- Job: the rear wing of a toy racing car. It is decoration, but children will also lift the car by it.
- Datum: midpoint between its two posts, at the posts' top edge; x forward, y left.
- Posts: 2 mm thick at y ±29, 13 mm long in x. Each ends in a split tab 6.5 mm wide and 1.75 mm high, which takes a 2.3 mm screw with a 4.4 mm head from above.
- Antenna: an upright 0.8 mm wire at x −12.7, y 9.6, which must stay clear.
- Battery holder: begins at x 17.9, between y −19.4 and 13.8. Cells lift straight out.
- Wheels: tops 12.5 mm below the datum.
- Overall width: at most 110 mm.
- Load: the car's weight, 1.14 N.
- 20,000 a year, for painting by children.

The load is small, so appearance and clearances set the shape. I laser-cut it from 2 mm plywood: it takes paint, and a star-shaped opening costs only cutting time.

The wing spans 95 mm. In the middle it is 20 mm deep, from x −10 to 10. That leaves 2.3 mm to the antenna and 7.9 mm to the battery holder. The tips sweep forward only beyond y ±34.5, outside the path of the cells.

The star is 25 mm wide and 10 mm deep, leaving 10 mm of wood at the centre. Lifted there, the wing sees 1.14 × 58/4 = 17 N mm, or 2.5 MPa.

Each post slot is 6.7 × 2.2 mm, eased to 2.5 mm in the middle for the screw. The wing is 16 mm deep there, so 4.6 mm of wood stays at each end of the slot. The pointed tips are rounded to 1.2 mm and the rear corners to 4 mm, for small hands.

The model, in build123d:

```python
"""Spoiler."""

from build123d import *

PLY = 2
SLOT_PLAY = 0.2
CLEAR_D = 2.5
PLATE_Y = 29
POST_TAB = 6.5
SPOILER_HALF = 47.5
SPOILER_CHORD, SPOILER_NECK = 20, 16
SPOILER_FRONT_Y, SPOILER_BACK_Y = (17.5, 23), (23, 27.5)
TIP_ROOT_Y, TIP_X, TIP_R, TIP_CHAMFER = 34.5, 22, 1.2, 4
STAR_LONG, STAR_SHORT, STAR_WAIST = 12.5, 5, (1.6, 2.6)


def both_sides(half):
    """A half outline at +y, continued by its mirror image."""
    return half + [(x, -y) for x, y in reversed(half) if y]


def tab_slot(length):
    """The slot for a split tab, eased in the middle for the screw's shank."""
    with BuildSketch(mode=Mode.PRIVATE) as slot:
        Rectangle(length + SLOT_PLAY, PLY + SLOT_PLAY)
        Circle(CLEAR_D / 2)
    return slot.sketch


chord, neck = SPOILER_CHORD / 2, SPOILER_NECK / 2
left = [(chord, SPOILER_FRONT_Y[0]), (neck, SPOILER_FRONT_Y[1]), (neck, TIP_ROOT_Y), (TIP_X, SPOILER_HALF),
        (TIP_CHAMFER - neck, SPOILER_HALF), (-neck, SPOILER_HALF - TIP_CHAMFER), (-neck, SPOILER_BACK_Y[1]),
        (-chord, SPOILER_BACK_Y[0])]
star = [(STAR_SHORT, 0), STAR_WAIST, (0, STAR_LONG), (-STAR_WAIST[0], STAR_WAIST[1]), (-STAR_SHORT, 0)]
with BuildPart() as spoiler:
    with BuildSketch() as outline:
        Polygon(both_sides(left), align=None)
        fillet([v for v in outline.vertices() if abs(v.Y) > TIP_ROOT_Y + 1 and v.X < 0], TIP_CHAMFER)
        fillet(outline.vertices().group_by(Axis.X)[-1], TIP_R)
        Polygon(both_sides(star), align=None, mode=Mode.SUBTRACT)
        with Locations((0, -PLATE_Y), (0, PLATE_Y)):
            add(tab_slot(POST_TAB), mode=Mode.SUBTRACT)
    extrude(amount=PLY)

result = spoiler.part
```
